A steel tube guides the cables up through the hollow main reducer of a robot, and this piece fixes the tube's lower end to the reducer's stationary face. The tube has a 78.08 mm seat that starts at that face and runs downward; its length can follow this piece. The face has four M5 threads, 12 mm deep, on a 106 mm circle, and a groove reaching out to 94.8 mm for an O-ring that must be covered and pressed, since grease stands above it. All this happens inside a 130 mm hole in the base. The tube is centred higher up by the reducer's bore, so the joint takes only the drag of a shaft seal and of twisting cables. 400 a year are wanted.

Turning tube and collar from one piece would mean cutting a long 124 mm bar down to 80 mm. A separate ring, parted off thick-walled C45 tube, avoids that waste.

The ring is 124 mm across, which leaves 3 mm all round in the base's hole, and 8 mm thick. Its 78 mm bore gives a 0.08 mm press on the tube's seat, enough for the small drag, so the joint needs no weld that could distort the tube.

Its flat face covers the O-ring groove. The four 5.5 mm screw holes begin 50 mm from the axis, outside the groove's edge at 47.4 mm, so no screw hole opens into the sealed side. An M5 × 16 screw keeps 8 mm of thread in the reducer. Blackening is enough protection inside the base.

CAD program (CadQuery, mm):

```python
"""Tube flange. Its underside lies on z = 0, and its top, at z = 8, meets the reducer's face."""

import cadquery as cq

CLEAR = {3: 3.4, 4: 4.5, 5: 5.5, 6: 6.6, 8: 9, 10: 11, 12: 13.5, 16: 17.5}
TUBE_D = 80
TUBE_FLANGE = (124, 8)
TUBE_CIRCLE = 106
CHAMFER = 0.5

d, thickness = TUBE_FLANGE

result = (
    cq.Workplane("XY")
    .circle(d / 2)
    .circle((TUBE_D - 2) / 2)
    .extrude(thickness)
    # every outer edge and each mouth of the bore chamfered
    .edges("%CIRCLE")
    .chamfer(CHAMFER)
    # screw holes; they straddle the X axis
    .faces(">Z")
    .workplane(origin=(0, 0, thickness))
    .polarArray(TUBE_CIRCLE / 2, 45, 360, 4)
    .hole(CLEAR[5])
)
```
